- Main link of a robot's upper arm, between two castings whose joint axes are 770 mm apart.
- Datum: the lower casting's socket mouth, z = 0. The upper mouth faces it at z = 547 mm. Both sockets are Ø98 and 22 mm deep, with flat floors, open to Ø86 in the middle, that the part must bear on.
- At each end a separate clamping ring, 16 mm thick with an M100 × 1.5 internal thread, stands 1 mm off the mouth and pulls with 48 kN.
- Each socket has twelve countersunk cross holes for M5, 11 mm from its mouth, the first at 15°.
- A bundle of leads about 16 mm thick runs through.
- Bending: 900 N m in work, 2,600 N m when an end stop is struck.
- It swings with the arm, so mass counts. Other lengths must need no tooling.
- 300 a year.

Length must be free and mass low, so this is stock 6061-T6 tube, Ø101.6 × 6.35, with its ends turned. It is 547 + 2 × 22 = 591 mm long and weighs about 3 kg. The same tube in steel would weigh about 8.5 kg.

Each end has a spigot of Ø97.9 × 22 that slides into the socket and stands on its floor. Behind it comes the M100 × 1.5 thread, long enough for the 1 mm gap, the 16 mm ring and its run-out. The thread is smaller than the tube, so each ring goes on from its own end.

The weakest section runs through the cross holes: 23,500 mm³ and 1,050 mm², with the threads taken at their full 5 mm. Work gives 900,000 / 23,500 + 48,000 / 1,050 = 84 MPa, about a third of yield. A struck stop briefly lifts one side off its floor, so the joint is checked afterwards.

Twelve M5 threads across each spigot, drilled in a jig, take the cross screws that clock the tube.

The model, in OpenSCAD:

```openscad
// Upper tube, upright. z = 0 is its lower end, on the socket's floor: 22 mm below the lower mouth.

$fn = 96;

UPPER_ARM = 770;  // shoulder axis to elbow axis
EDGE = 0.5;  // lead-in on every turned edge, bore and spigot
WIDE_PLAY = 0.1;

ROOT_TOP = 117;
HEAD_BOTTOM = 106;

od = 101.6;
wall = 6.35;
spigot = 98;
socket = 22;
thread = 100;
ring_t = 16;
screw = 5;
length = UPPER_ARM - ROOT_TOP - HEAD_BOTTOM + 2 * socket;

RUN_OUT = 3.5;
DRAW = 1;  // the gap between clamping ring and mouth
TUBE_SCREWS = 12;
CROSS_START = 15;

lead = 0.6;

module tube_profile() {
    r = (spigot - WIDE_PLAY) / 2;
    bore = od / 2 - wall;
    end = socket + DRAW + ring_t + RUN_OUT;
    side = [
        [bore, EDGE],
        [bore + EDGE, 0],
        [r - EDGE, 0],
        [r, EDGE],
        [r, socket],
        [thread / 2, socket + 1],
        [thread / 2, end],
        [od / 2, end + 1]
    ];
    polygon(concat(
        side,
        [for (i = [len(side) - 1 : -1 : 0]) [side[i][0], length - side[i][1]]]
    ));
}

module tube_cross_holes() {
    for (z = [socket / 2, length - socket / 2], k = [0 : TUBE_SCREWS - 1])
        translate([0, 0, z])
            rotate([0, 0, CROSS_START + 360 * k / TUBE_SCREWS])
                translate([spigot / 2 - wall - lead, 0, 0])
                    rotate([0, 90, 0])
                        cylinder(d = screw, h = wall + 2 * lead);
}

difference() {
    rotate_extrude($fn = 192) tube_profile();
    tube_cross_holes();
}
```
